On the nose of a router spindle, one nut has to clamp the front bearings' inner rings and throw chips away from them at 24,000 rpm. Stations run forward from the bearing's front face.

- Inner ring: face from 26 to 32.2 mm across.
- Shaft: ground journal of 25.002 mm to 3.5 mm; M25 x 1.5 from 6 to 18 mm; a 23 mm neck to 30.5 mm; then a second M25 x 1.5 thread, which the nut must cross first.
- Spanner flats on the shaft start at 19.5 mm and stay free.
- Fixed ring round the nut: 31.6 mm bore up to 4.5 mm, 37.6 mm up to 7.5 mm, where its face lies.
- Housing mouth: 50.2 mm bore, from 7.5 to 10 mm.
- No contact with fixed parts. The nut must return to the same centre after removal, since the rotor is balanced with it on.

Balance governs this nut. It weighs about 0.1 kg, and at 24,000 rpm every 0.01 mm off centre pulls with 6 N or so. A thread cannot centre it that well, so the rear 3.5 mm of the bore is a plain pilot of 25.012 mm, ground with the clamping face.

I turn it from C45 bar. The thread is 9 mm long, less than the 12.5 mm neck, so the nut is never on both shaft threads at once.

Outside, a 31 mm hub and a 37 mm step run 0.3 mm clear of the fixed ring. A 49.5 mm disc covers the ring's face, fills the housing's mouth to within 0.35 mm, and flings off what lands on it; its front edge is bevelled 1.5 mm. The nut ends at 15 mm, 4.5 mm short of the flats. Two 3 mm holes on a 17 mm radius take a pin spanner.

The part in OpenSCAD (millimetres):

```openscad
// Slinger nut, front up, its clamping face on z = 0.
// SLINGER_FACE and FRONT_SEAT count from the spindle body's front face, 6 mm behind the clamping face.

$fn = 180;
eps = 0.01;

BEARING_FIT = 0.002;  // it adds to the preload: bearings are matched to the journals by their marked bores
PILOT_PLAY = 0.01;  // the shaft's nuts centre on the journals
GAP = 0.3;  // labyrinth gaps to the fixed ring
SLINGER_D = 49.5;
SLINGER_FACE = 21;
SLINGER_BEVEL = 1.5;
PIN_R = 17;
PIN_D = 3;
PIN_DEPTH = 4;
RETAINER_L = 7.5;
SLINGER_HUB_D = 31;
LABYRINTH_D = 37;
LABYRINTH_L = 3;
SLINGER_PILOT = 3.5;
SLINGER_THREAD_L = 9;  // shorter than the shaft's neck, which it crosses from one thread to the other
B7005 = [25, 47, 12, 6.4, 15];
FRONT_BORE = B7005[0];
FRONT_W = B7005[2];
FRONT_SEAT = -24;
SPACER_L = 6;
FRONT_CLAMP = FRONT_SEAT + 2 * FRONT_W + SPACER_L;
NOSE_THREAD = 25;

function reversed(points) = [for (i = [len(points) - 1 : -1 : 0]) points[i]];

module half_section(outside, inside) {
    polygon([for (p = concat(outside, reversed(inside))) [p[0] / 2, p[1]]]);
}

// The bore of a shaft nut: thread, run-out, and a plain pilot at the clamping face.
function piloted_bore(journal, pilot, d, thread_length, length) =
    let (seat = journal + PILOT_PLAY, run_out = length - thread_length)
    [[d + 0.4, length], [d, length - 0.2], [d, run_out], [d + 0.4, run_out],
     [d + 0.4, pilot], [seat, pilot], [seat, 0.2], [d + 0.4, 0]];

// A hole along -z with the drill's point.
module blind_hole(d, depth) {
    rotate_extrude()
        polygon([[0, eps], [d / 2, eps], [d / 2, -depth], [0, -depth - d / 2 * tan(31)]]);
}

FRONT_JOURNAL = FRONT_BORE + BEARING_FIT;
SLINGER_L = SLINGER_FACE - FRONT_CLAMP;
SLINGER = [
    [[SLINGER_D - 2 * SLINGER_BEVEL, SLINGER_L], [SLINGER_D, SLINGER_L - SLINGER_BEVEL], [SLINGER_D, RETAINER_L + GAP],
     [LABYRINTH_D, RETAINER_L + GAP], [LABYRINTH_D, RETAINER_L + GAP - LABYRINTH_L],
     [SLINGER_HUB_D, RETAINER_L + GAP - LABYRINTH_L], [SLINGER_HUB_D, 0.3], [SLINGER_HUB_D - 0.6, 0]],
    piloted_bore(FRONT_JOURNAL, SLINGER_PILOT, NOSE_THREAD, SLINGER_THREAD_L, SLINGER_L)
];

module nut(faces, length, pin_r) {
    difference() {
        rotate_extrude()
            half_section(faces[0], faces[1]);
        for (a = [0, 180])
            rotate([0, 0, a])
                translate([pin_r, 0, length])
                    blind_hole(PIN_D, PIN_DEPTH);
    }
}

nut(SLINGER, SLINGER_L, PIN_R);
```
